The interface board of a servo motor needs a cover that keeps out splashes and takes the sealed data plug. Origin: joint with the lower half, z = 0, on the module's swivel axis; x runs toward the plug.

- Lower half: 27 mm wide, x = -14 to 58. Its M2.5 screws come up at (-9, ±8.7) and (53.8, 0). A rim on it stands 1.2 mm up into this piece: x = -11.6 to 50.1, 22.2 wide, stepped in round the two rear screws.
- Board: x = -5 to 49, 20.6 wide, top at z = 11.4.
- RJ45 socket on the board: 16 wide, up to z = 24.6, mouth at x = 49.
- The sealed plug slides over an oval sleeve 24 wide and 22 high, centred at z = 18, ending at x = 64. It needs a 16 mm wide key on top and a latch lug on each side.
- The board is fitted first; this piece comes down over it.
- About 92 °C in service.
- 6,000 a year.

A thin shell with a detailed plug sleeve is a die casting job, here in A380. The shell draws downward, and a slide forms the inside of the sleeve and the lower half of its outside.

Walls of 2.2 mm leave the board more than 0.5 mm on each side, even after draft. The front wall is only 1.7 mm, so the shell passes the socket's mouth with about 0.5 mm to spare as it comes down. At 31.5 mm high, the roof clears the socket by more than 4 mm.

A window of 14 x 12.5 mm opens the wall to the socket inside the sleeve. The key and both latch lugs are cast on.

At the back, two corner bosses take the M2.5 threads, 8 mm deep and blind. The third screw has no room inside, because the socket fills the front. It goes into a 4.7 mm thick lip outside the wall, under the sleeve, where its open thread can't leak into the housing.

The model, in CadQuery:

```python
"""Module hood."""

import cadquery as cq

SIDE = 192
DRILL_POINT = 0.3  # length of a 118 degree point, in diameters
TAP_DRILL = {2.5: 2.05, 3: 2.5, 4: 3.3, 5: 4.2, 8: 6.8, 10: 8.5, 12: 10.2}
HOOD_REAR, HOOD_FRONT, HOOD_LIP, HOOD_W, HOOD_H, HOOD_WALL, HOOD_LEAN = -14, 52, 58, 27, 31.5, 2.2, 4
NOSE_WALL = 1.7  # leaves the RJ45 socket 0.5 of room
LIP_H, SKIRT_FROM, SKIRT = 4.7, 2.5, 0.5
NOSE_END, NOSE_Z, NOSE, NOSE_WINDOW = 64, 18, (24, 22), (14, 12.5)  # sleeve for a sealed RJ45 plug, its window
HOOD_SCREWS = ((-9, -8.7), (-9, 8.7), (53.8, 0))
HOOD_THREAD = 8
HOOD_DRILLED = 9.5


def prism(sketch, z0, z1, angle):
    """The sketch at z0, drawn to z1; it narrows by the draft angle."""
    return cq.Workplane("XY", origin=(0, 0, z0)).placeSketch(sketch).extrude(z1 - z0, taper=angle)


def ring(points):
    """A round body about Z, from the corners (r, z) of its section."""
    return cq.Workplane("XZ").polyline(points).close().revolve(360, (0, 0), (0, 1))


def tapped(size, z, way, thread, drilled):
    """A blind tapped hole from the face at z, with its drill point."""
    core = TAP_DRILL[size]
    steps = [(0, 0), (size / 2, 0), (size / 2, thread), (core / 2, thread), (core / 2, drilled), (0, drilled + DRILL_POINT * core)]
    return ring([(r, z + way * depth) for r, depth in steps])


def oblong(x, y, radius=0):
    middle = ((x[0] + x[1]) / 2, (y[0] + y[1]) / 2)
    sketch = cq.Sketch().push([middle]).rect(x[1] - x[0], y[1] - y[0]).reset()
    return sketch.vertices().fillet(radius).reset() if radius else sketch


def centred(size, radius, grow=0):
    return oblong((-size[0] / 2 - grow, size[0] / 2 + grow), (-size[1] / 2 - grow, size[1] / 2 + grow), radius + grow)


def hood_mouth():
    """The opening, with a corner left solid round each rear screw."""
    rear, front, side = HOOD_REAR + HOOD_WALL, HOOD_FRONT - NOSE_WALL, HOOD_W / 2 - HOOD_WALL
    x, y, radius = HOOD_SCREWS[1][0] + 3, HOOD_SCREWS[1][1] - 3, 2.5
    return (
        cq.Workplane("XY")
        .moveTo(x, -side)
        .lineTo(front, -side)
        .lineTo(front, side)
        .lineTo(x, side)
        .lineTo(x, y + radius)
        .tangentArcPoint((x - radius, y), relative=False)
        .lineTo(rear, y)
        .lineTo(rear, -y)
        .lineTo(x - radius, -y)
        .tangentArcPoint((x, -y - radius), relative=False)
        .close()
        .offset2D(-1.8)
        .offset2D(1.8)
    )


def hood_side(inset):
    """The hood seen from the side: its back leans in along an arc."""
    rear, top = HOOD_REAR + inset, HOOD_H - inset
    return (
        cq.Workplane("XZ")
        .moveTo(rear - 0.1, 0)
        .threePointArc((rear + HOOD_LEAN / 3, top / 2), (rear + HOOD_LEAN, top))
        .lineTo(NOSE_END, top)
        .lineTo(NOSE_END, 0)
        .close()
        .extrude(HOOD_W, both=True)
    )


def hood_room():
    room = hood_mouth().extrude(HOOD_H, taper=1.8)
    return room.intersect(hood_side(HOOD_WALL)).faces(">Z").edges().fillet(0.8)


def along_nose(sketch, x0, x1, angle):
    return cq.Workplane("YZ", origin=(x0, 0, NOSE_Z)).placeSketch(sketch).extrude(x1 - x0, taper=angle)


def hood_casting():
    wall = HOOD_FRONT - 1
    body = prism(oblong((HOOD_REAR, HOOD_FRONT), (-HOOD_W / 2, HOOD_W / 2), 1.5), 0, HOOD_H + 1, 1)
    body = body.intersect(hood_side(0)).faces(">Z").edges().fillet(0.6)

    # Arched step in each rear corner
    step = (
        cq.Workplane("XZ")
        .moveTo(HOOD_REAR + 0.5, 6)
        .threePointArc((-5.5, 24.5), (12, HOOD_H))
        .lineTo(12, HOOD_H + 2)
        .lineTo(HOOD_REAR - 2, HOOD_H + 2)
        .lineTo(HOOD_REAR - 2, 6)
        .close()
        .extrude(HOOD_W, both=True)
    )
    body = body.cut(step.cut(prism(oblong((-SIDE, SIDE), (-HOOD_W / 2 + 0.5, HOOD_W / 2 - 0.5)), 0, HOOD_H + 3, 1)))

    # Lip, skirt and a rib on each side at the swivel axis
    lip = prism(oblong((wall - 4, HOOD_LIP), (-HOOD_W / 2, HOOD_W / 2), 1.5), 0, LIP_H + 1, 1)
    above = (
        cq.Workplane("XY")
        .box(40, 40, 10, centered=(True, True, False))
        .rotate((0, 0, 0), (0, 1, 0), 3)
        .translate((wall, 0, LIP_H))
    )
    body = body.union(lip.cut(above))
    skirt = oblong((SKIRT_FROM, HOOD_LIP - 1.5), (-HOOD_W / 2 - SKIRT, HOOD_W / 2 + SKIRT))
    body = body.union(prism(skirt.vertices("<X").fillet(1.5).reset(), 0, 3.5, 10))
    rib_section = (
        cq.Sketch()
        .polygon([(0, 0), (2.7, 0), (1.7, HOOD_H - 4), (0, HOOD_H - 4), (0, 0)])
        .reset()
        .vertices(cq.selectors.NearestToPointSelector((1.7, HOOD_H - 4, 0)))
        .fillet(1)
        .reset()
    )
    rib = cq.Workplane("XZ").placeSketch(rib_section).revolve(360, (0, 0), (0, 1))
    for y in (HOOD_W / 2 - 1.7, -HOOD_W / 2 + 1.7):
        body = body.union(rib.translate((0, y, 0)))

    # Sleeve with its key and two latch lugs
    body = (
        body.union(along_nose(centred(NOSE, 9), wall, NOSE_END, 1.5))
        .union(along_nose(oblong((-8, 8), (7, NOSE[1] / 2 + 1), 1), wall, NOSE_END, 1.5))
        .union(prism(oblong((NOSE_END - 5, NOSE_END - 2), (-NOSE[0] / 2 - 0.8, NOSE[0] / 2 + 0.8), 0.5), NOSE_Z, NOSE_Z + 3.5, 5))
        .cut(hood_room())
        .cut(along_nose(centred(NOSE, 9, -2.1), NOSE_END, HOOD_FRONT, 3))
        .cut(along_nose(centred(NOSE_WINDOW, 1.5), HOOD_FRONT, wall - 3, 6))
    )

    # Shallow panel on top
    return body.cut(prism(oblong((-3, 43), (-6.5, 6.5), 1), HOOD_H + 1, HOOD_H - 0.4, 10))


part = hood_casting()
for x, y in HOOD_SCREWS[:2]:
    part = part.cut(tapped(2.5, 0, 1, HOOD_THREAD, HOOD_DRILLED).translate((x, y, 0)))
part = part.cut(cq.Workplane("XY").pushPoints(HOOD_SCREWS[2:]).circle(1.25).extrude(LIP_H))

result = part
```
